An arm for a solder-wire feed: one end is pinched in a fork, the other holds an 8 mm ball that aims the wire.

The fork is 4.05 mm wide with an M3 pivot screw, our datum. X runs along the arm, Y toward a separate jaw. The pivot should be movable about 20 mm either way along the arm. Ball centre: X 49.5, Y 1.44; a 3 mm tube passes through the ball along Y and tilts up to 27°.

The jaw presses the ball toward −Y. It is 3 mm thick, from Y 3.37 to 6.37, and ends at X 57.5, where you must hold its end down; two horns there, 4.2 mm apart, can straddle your part. At X 32 an M3 shoulder screw pulls it in, its 4 mm shoulder landing at Y 0.77.

Forces: 250 N at the screw, 850 N on the ball, so 600 N at the jaw's end. Make 400 a year.

The jaw's end decides the material. A hook reaches over it with a neck 3.3 × 4 mm; 600 N acting 3.2 mm off its centre gives about 260 MPa in bending and 45 MPa in tension. With peaks above that at the corners, the arm is milled from quenched and tempered 42CrMo4 bar and nickelled. Nothing needs hardening afterwards.

The strip is 4 mm thick to fit the fork and 6.6 mm wide. Nine 3.5 mm holes at 5.7 mm pitch move the pivot 22.8 mm each way.

Round the ball the arm widens to a 14 mm eye, 3.3 mm thick, with a spherical seat. A 6.5 mm hole, flared behind, lets the tube tilt. The 4 mm thick hook fits between the jaw's horns and keeps it straight.

The shoulder screw has 4 mm of thread. The walls beside it are only 0.5 mm, because the arm is still 4 mm thick there.

The model, in FreeCAD:

```python
"""Feed arm."""

import math
import FreeCAD as App
import Part
from FreeCAD import Vector

LEAD_IN = 0.3
ARM_W, ARM_T, ARM_PITCH, ARM_HOLES, ARM_HOLE_D = 6.6, 4, 5.7, 9, 3.5
ARM_HOLE_X = [ARM_PITCH * (k - ARM_HOLES // 2) for k in range(ARM_HOLES)]
SHANK_X, RING_X, RING_Y, EYE_T = 26.5, 43, -0.5, 3.3
EYE_BACK = RING_Y - EYE_T
EYE_D = 14
EYE_BLEND = 3
BALL_X = 49.5
BALL_D = 8
SEAT_D = 7
SEAT_HOLE = 6.5
EYE_FLARE = 9
FLARE_ANGLE = 60
SEAT_GAP = math.sqrt(BALL_D**2 - SEAT_D**2) / 2  # from the ball's centre to eye and jaw
BALL_Y = RING_Y + SEAT_GAP
JAW_Y = BALL_Y + SEAT_GAP
JAW_T = 3
JAW_TOE = 57.5
JAW_SCREW_X = 32
SHOULDER_L = 5
JAW_DRAW = 0.6
SHANK_Y = JAW_Y + JAW_T - JAW_DRAW - SHOULDER_L
HOOK_LIP, HOOK_IN, HOOK_OUT, HOOK_TOP = 56, 58.5, 61.8, 9


def arm_outline():
    """Perforated strip, shank, eye and hook, seen along the pivot."""
    half, lip = ARM_W / 2, JAW_Y + JAW_T
    # x, y, corner radius
    corners = [
        (ARM_HOLE_X[0], -half, 0),
        (JAW_SCREW_X + 3, -half, 0),
        (RING_X - 2, EYE_BACK, 0),
        (HOOK_OUT, EYE_BACK, 7),
        (HOOK_OUT, HOOK_TOP, 3),
        (HOOK_LIP, HOOK_TOP, 1.2),
        (HOOK_LIP, lip, 0),
        (HOOK_IN, lip, HOOK_IN - JAW_TOE),
        (HOOK_IN, RING_Y, 3),
        (RING_X, RING_Y, 2),
        (RING_X - 2, SHANK_Y, 0),
        (SHANK_X, SHANK_Y, 2),
        (SHANK_X - 2.5, half, 2),
        (ARM_HOLE_X[0], half, 0),
    ]
    points = [Vector(x, y, 0) for x, y, radius in corners]
    edges = []
    start = points[0]
    for k in range(1, len(points) - 1):
        corner, radius = points[k], corners[k][2]
        if not radius:
            edges.append(Part.LineSegment(start, corner).toShape())
            start = corner
            continue
        back = (points[k - 1] - corner).normalize()
        ahead = (points[k + 1] - corner).normalize()
        angle = back.getAngle(ahead) / 2
        trim = radius / math.tan(angle)
        first, last = corner + back * trim, corner + ahead * trim
        middle = corner + (back + ahead).normalize() * (radius / math.sin(angle) - radius)
        edges.append(Part.LineSegment(start, first).toShape())
        edges.append(Part.Arc(first, middle, last).toShape())
        start = last
    edges.append(Part.LineSegment(start, points[-1]).toShape())
    edges.append(Part.Arc(points[-1], Vector(ARM_HOLE_X[0] - half, 0, 0), points[0]).toShape())
    return Part.Face(Part.Wire(edges))


def eye_solid(start, end, width):
    """A strip that swells into the ball's eye, seen along the guide tube."""
    bottom = JAW_Y - EYE_D
    strip = Part.makeBox(end - start, EYE_D, width, Vector(start, bottom, -width / 2))
    eye = Part.makeCylinder(EYE_D / 2, EYE_D, Vector(BALL_X, bottom, 0), Vector(0, 1, 0))
    body = strip.fuse(eye).removeSplitter()
    creases = [
        e for e in body.Edges
        if e.BoundBox.YLength > EYE_D - 0.1
        and abs(e.CenterOfMass.x - BALL_X) < EYE_D / 2
        and abs(abs(e.CenterOfMass.z) - width / 2) < 0.01
    ]
    return body.makeFillet(EYE_BLEND, creases)


outline = arm_outline()
arm = outline.translated(Vector(0, 0, -EYE_D)).extrude(Vector(0, 0, 2 * EYE_D))
arm = arm.common(eye_solid(-BALL_X, 2 * BALL_X, ARM_T))
plate = outline.translated(Vector(0, 0, -ARM_T / 2)).extrude(Vector(0, 0, ARM_T))
arm = arm.fuse(plate).removeSplitter()

cuts = []
for x in ARM_HOLE_X:
    cuts.append(Part.makeCylinder(ARM_HOLE_D / 2, 2 * ARM_T, Vector(x, 0, -ARM_T)))
    for side in (-1, 1):
        cuts.append(Part.makeCone(ARM_HOLE_D / 2 + LEAD_IN, ARM_HOLE_D / 2, LEAD_IN,
                                  Vector(x, 0, side * ARM_T / 2), Vector(0, 0, -side)))

flare_depth = (EYE_FLARE - SEAT_HOLE) / 2 / math.tan(math.radians(FLARE_ANGLE / 2))
eye_centre = Vector(BALL_X, EYE_BACK, 0)
cuts.append(Part.makeCylinder(SEAT_HOLE / 2, ARM_W, eye_centre, Vector(0, 1, 0)))
cuts.append(Part.makeCone(EYE_FLARE / 2, SEAT_HOLE / 2, flare_depth, eye_centre, Vector(0, 1, 0)))
cuts.append(Part.makeSphere(BALL_D / 2, Vector(BALL_X, BALL_Y, 0)))
cuts.append(Part.makeCylinder(3 / 2, 2 * ARM_W, Vector(JAW_SCREW_X, -ARM_W, 0), Vector(0, 1, 0)))

for tool in cuts:
    arm = arm.cut(tool)

result = arm.removeSplitter()
Part.show(result)
```
